- Joins two guide blocks, a motor coil and one end of a gantry's beam. 80 a year, clean hall.
- Datum: plane of the block tops, over the rail's centre at mid-length; x outward, y along travel, mm.
- Blocks: 86 wide, y ±158, four M10 on 60 x 60.
- Coil bar: 36 x 440, centre (−90.65, 20), top at z 11; M6, two rows 25 apart, five at 106.
- Beam foot on top, centre (−21, 0): M8 from below at ±36, ±65, dowels 8 at (0, ±35). The other side's foot: M8 threads at x −60 and 45, y ±43.75.
- Buffer holder, face z −2: M8 at (−57.5, ±22), dowel 8 between; 13 kN along y.
- Sensor bracket: M6 from above, (58, ±27).
- Chain brackets: M6 below at x 56, y −60, 60, 88; M6 in edge x 66, z 12, y 0, ±76.
- Coil leads cross at y −232 to x 50; M4 clip (48.5, −150).
- Transport lock: M8 on top, (−60, ±218.75).

The plate has to set coil and blocks true to each other, so I mill it from 6061 and let one rib do the locating. The rib stands 2 mm below the block plane, from x −72.65 to −43. The coil's bar bears against one flank and the blocks against the other, and the buffer holder seats on its face.

The plate is 482 x 181 mm and 24 thick over the blocks. That takes an 11 mm counterbore for the M10 heads and leaves 13 mm under them. It also puts the M6 threads in the outer edge at mid-thickness. Over the coil 13 mm remains, with 7 mm counterbores.

The coil's leads need a way past the guide block, so a 13 mm wide duct crosses the underside near one end, 11 mm up from the block plane.

Both sides' foot patterns are in every plate. The M8 threads form two rows of six at 87.5 mm, and the end holes of the row at x −60 take the transport lock. One plate therefore serves left and right.

The model, in FreeCAD:

```python
"""Carriage plate. Takes two size 45 blocks, four M10 on 60 x 60 each.

z = 0 is the outer face, so the block tops, the brief's datum, lie at z = -24; x and y are as in the brief.
"""

import math
import FreeCAD as App
import Part
from FreeCAD import Vector

PITCH = {3: 0.5, 4: 0.7, 5: 0.8, 6: 1, 8: 1.25, 10: 1.5, 12: 1.75, 25: 1.5}
TAP_DRILL = {3: 2.5, 4: 3.3, 5: 4.2, 6: 5, 8: 6.8, 10: 8.5, 12: 10.2, 25: 23.5}
CLEARANCE = {3: 3.4, 4: 4.5, 5: 5.5, 6: 6.6, 8: 9, 10: 11, 12: 14}  # ISO 273; 14 as in the rail
COUNTERBORE = {3: 6.5, 5: 9.5, 6: 11, 8: 15, 10: 17.5, 12: 20}
DOWEL_D, DOWEL_L = 8, 20  # ISO 2338
PRESS = -0.02  # reamed size beside the dowel's
REAM_STOCK, REAM_RUNOUT = 0.2, 0.6
LEAD_IN = 0.5
DRILL_POINT = 118
STEP_X, LEDGE_Z = -73.5, 27  # in the base that carries the rail, up from its underside: the motor's magnet track stands on this ledge, against this step
SEAT_Z = 50
GRID = 87.5
BLOCK_W = 86
BLOCK_H = 60
BLOCK_SCREWS = 60
BLOCK_Y = 158
BLOCK_TOP = SEAT_Z + BLOCK_H
MAGNET_PERIOD = 53
TRACK_W = 34.3
TRACK_H = 80
COIL_X = STEP_X - TRACK_W / 2
COIL_Y = 20
COIL_BAR_W, COIL_BAR_H, COIL_ROWS = 36, 13, 25
COIL_BAR_Z = LEDGE_Z + TRACK_H + 1
DUCT_Y, DUCT_W, DUCT_END = -232, 13, 50  # the coil's leads cross over the rail beyond the ball block, in a duct in the plate's underside
CLIP_Y = -150
CLIP_SCREW_X = 48.5
PLATE_L, PLATE_IN, PLATE_OUT, PLATE_T, PLATE_CORNER = 482, -115, 66, 24, 10
PLATE_TOP = BLOCK_TOP + PLATE_T
RIB_IN, RIB_OUT, RIB_H = COIL_X + COIL_BAR_W / 2, -BLOCK_W / 2, 2  # the coil and the blocks bear against this rib
LIP_T = PLATE_TOP - COIL_BAR_Z - COIL_BAR_H
USER_ROWS = (-60, 45)
TAB_OUT = 110
BUMPER_X = -57.5
HOLDER_SCREWS = 44
HANGER_SCREW_X = 58
HANGER_SCREWS = 54
STACK_X = -21
STACK_SCREWS = [(x, y) for x in (-36, 36) for y in (-65, 65)]
STACK_DOWELS = [(0, -35), (0, 35)]
POST_SCREWS = (-76, 0, 76)
LOW_SCREW_X, LOW_SCREWS = 56, (-60, 60, 88)
ENDS = (-1, 1)
NORMALS = {"+X": (1, 0, 0), "-X": (-1, 0, 0), "+Y": (0, 1, 0), "-Y": (0, -1, 0), "+Z": (0, 0, 1), "-Z": (0, 0, -1)}


def spaced(count, pitch, middle=0):
    return [middle + (k - (count - 1) / 2) * pitch for k in range(count)]


def grid(xs, ys):
    return [(x, y) for x in xs for y in ys]


def bevelled(x0, x1, y0, y1, cut):
    """An oblong with its corners cut off."""
    return [(x0, y0 + cut), (x0 + cut, y0), (x1 - cut, y0), (x1, y0 + cut),
            (x1, y1 - cut), (x1 - cut, y1), (x0 + cut, y1), (x0, y1 - cut)]


def polygon(points):
    return Part.Face(Part.makePolygon(points + points[:1]))


def box(x0, x1, y0, y1, z0, z1):
    return Part.makeBox(x1 - x0, y1 - y0, z1 - z0, Vector(x0, y0, z0))


def turned(section):
    """A solid of revolution about z through points (radius, z)."""
    face = polygon([Vector(r, 0, z) for r, z in section])
    return face.revolve(Vector(0, 0, 0), Vector(0, 0, 1), 360)


def holes(section, face, level, points):
    """Cutters for like holes in one face. Points are the two coordinates that lie in the face, in the order x, y, z."""
    cutter = turned(section)
    k = "XYZ".index(face[1])
    rotation = App.Rotation(Vector(0, 0, 1), Vector(*NORMALS[face]))
    mouths = [Vector(*point[:k], level, *point[k:]) for point in points]
    return [cutter.transformed(App.Placement(mouth, rotation).toMatrix()) for mouth in mouths]


def through_section(top, r, depth):
    return [(0, 0), *top, (r, -depth), (0, -depth)]


def blind_section(top, r, depth, core, drill_depth):
    point = core / math.tan(math.radians(DRILL_POINT / 2))
    return [(0, 0), *top, (r, -depth), (core, -depth), (core, -drill_depth), (0, -drill_depth - point)]


def tapped(size, face, level, points, depth, through=False):
    r = size / 2
    if through:
        section = through_section([(r, 0)], r, depth)
    else:
        section = blind_section([(r, 0)], r, depth, TAP_DRILL[size] / 2, depth + 3 * PITCH[size])
    return holes(section, face, level, points)


def clearance(size, face, level, points, depth, counterbore):
    r = CLEARANCE[size] / 2
    wide = COUNTERBORE[size] / 2
    top = [(wide, 0), (wide, -counterbore), (r, -counterbore)]
    return holes(through_section(top, r, depth), face, level, points)


def reamed(fit, face, level, points):
    size = DOWEL_D + fit
    r = size / 2
    depth = DOWEL_L / 2
    core = round(size - REAM_STOCK, 1) / 2
    top = [(r + LEAD_IN, 0), (r, -LEAD_IN)]
    return holes(blind_section(top, r, depth, core, depth + REAM_RUNOUT), face, level, points)


PLATE_PLAN = bevelled(PLATE_IN, PLATE_OUT, -PLATE_L / 2, PLATE_L / 2, PLATE_CORNER)
PLATE_DEEP = PLATE_T + RIB_H
COIL_SCREWS = grid(spaced(2, COIL_ROWS, COIL_X), spaced(5, 2 * MAGNET_PERIOD, COIL_Y))
USER_YS = spaced(6, GRID)
BLOCK_TAPS = grid(spaced(2, BLOCK_SCREWS), spaced(2, BLOCK_SCREWS))
BLOCK_HOLES = clearance(10, "+Z", 0, [(x, end * BLOCK_Y + y) for end in ENDS for x, y in BLOCK_TAPS], PLATE_T, counterbore=11)
COIL_HOLES = clearance(6, "+Z", 0, COIL_SCREWS, LIP_T, counterbore=7)
HANGER_HOLES = clearance(6, "+Z", 0, grid([HANGER_SCREW_X], spaced(2, HANGER_SCREWS)), PLATE_T, counterbore=10)
STACK_HOLES = clearance(8, "-Z", -PLATE_DEEP, [(STACK_X + x, y) for x, y in STACK_SCREWS], PLATE_DEEP, counterbore=11)
PLATE_DOWELS = reamed(PRESS, "+Z", 0, [(STACK_X + x, y) for x, y in STACK_DOWELS])
HOLDER_DOWEL = reamed(PRESS, "-Z", -PLATE_DEEP, [(BUMPER_X, 0)])
PLATE_HOLES = [
    *BLOCK_HOLES, *COIL_HOLES, *HANGER_HOLES, *HOLDER_DOWEL,
    *tapped(8, "+Z", 0, grid(USER_ROWS, USER_YS), PLATE_DEEP, through=True),
    *tapped(8, "-Z", -PLATE_DEEP, grid([BUMPER_X], spaced(2, HOLDER_SCREWS)), 14),
    *tapped(4, "-Z", -PLATE_T, [(CLIP_SCREW_X, CLIP_Y)], 10),
]
Y_PLATE_HOLES = [
    *PLATE_HOLES, *STACK_HOLES, *PLATE_DOWELS,
    *tapped(6, "-Z", -PLATE_T, grid([LOW_SCREW_X], LOW_SCREWS), 12),
    *tapped(6, "+X", PLATE_OUT, grid(POST_SCREWS, [-PLATE_T / 2]), 14),
]


def lead_duct():
    """The duct starts in the coil's recess and has a round far end."""
    y0, y1 = DUCT_Y - DUCT_W / 2, DUCT_Y + DUCT_W / 2
    a = Vector(COIL_X, y0, -PLATE_DEEP)
    b = Vector(DUCT_END, y0, -PLATE_DEEP)
    tip = Vector(DUCT_END + DUCT_W / 2, DUCT_Y, -PLATE_DEEP)
    c = Vector(DUCT_END, y1, -PLATE_DEEP)
    d = Vector(COIL_X, y1, -PLATE_DEEP)
    wire = Part.Wire([
        Part.LineSegment(a, b).toShape(),
        Part.Arc(b, tip, c).toShape(),
        Part.LineSegment(c, d).toShape(),
        Part.LineSegment(d, a).toShape(),
    ])
    return Part.Face(wire).extrude(Vector(0, 0, PLATE_DEEP - LIP_T))


def relieve_plate(plate):
    """Takes the underside down for the coil's bar, its leads and the blocks."""
    plate = plate.cut(box(PLATE_IN, RIB_IN, -PLATE_L / 2, PLATE_L / 2, -PLATE_DEEP, -LIP_T))
    plate = plate.cut(box(RIB_OUT, TAB_OUT, -PLATE_L / 2, PLATE_L / 2, -PLATE_DEEP, -PLATE_T))
    return plate.cut(lead_duct()).removeSplitter()


plate = polygon([Vector(x, y, 0) for x, y in PLATE_PLAN]).extrude(Vector(0, 0, -PLATE_DEEP))
plate = plate.makeFillet(2, [e for e in plate.Edges if e.BoundBox.ZLength > PLATE_DEEP / 2])
plate = relieve_plate(plate)
plate = plate.cut(Y_PLATE_HOLES)

result = plate
Part.show(result)
```
